- Two welded sections of a robot track butt together. Bolted flanges join their side beams; this part ties their middles across the joint.
- Datum: the joint plane (y = 0) and the centre line (x = 0).
- Each section offers a level steel pad whose near edge is 22 mm from the joint. Each pad has six M12 threads, 15 mm deep, at x = 0 and ±68, y = 42 and 102 on one side, -42 and -102 on the other.
- Free height above the pads: 57 mm, up to a removable deck.
- It must carry 16 kN along the track, either way, and must not force the sections out of the line that the flanges give them.
- Dry hall, welding dust. Fitted and removed from above.
- 80 a year.

The flanges decide how the sections line up, so this strap has to follow them. Its twelve holes are 13.5 mm for M12, which lets it settle before the screws are tightened. Friction then carries the load: six screws a side at about 39 kN each and a coefficient of 0.15 hold 35 kN, against 16 kN.

A flat S235 plate does this, laser cut with all its holes in one go and painted. It measures 184 x 244 mm and covers both pads to 20 mm beyond the last holes.

At 12 mm thick, an M12 x 25 screw gets 13 mm of thread and stays within the 15 mm pad. Strength is no issue: across three holes 143.5 x 12 mm remain, which is 9 MPa. Strap and screw heads together stand 24 mm high, well under the deck.

CAD program (CadQuery, mm):

```python
"""Splice strap."""

import cadquery as cq

CLEAR = {5: 5.5, 6: 6.6, 8: 9, 10: 11, 12: 13.5, 16: 17.5}
END_R = 6
JOINT_W = 184
JOINT_L = 100
JOINT_Y = 72
JOINT_HOLES = [(x, y) for x in (-68, 0, 68) for y in (-30, 30)]
STRAP_T = 12
SIDES = (1, -1)
STRAP_HOLES = [(x, s * JOINT_Y + y) for s in SIDES for x, y in JOINT_HOLES]


strap = (
    cq.Workplane("XY")
    .box(JOINT_W, 2 * JOINT_Y + JOINT_L, STRAP_T, centered=(True, True, False))
    .edges("|Z")
    .fillet(END_R)
)
strap = (
    strap.faces(">Z")
    .workplane(origin=(0, 0, STRAP_T))
    .pushPoints(STRAP_HOLES)
    .hole(CLEAR[12])
)

result = strap
```
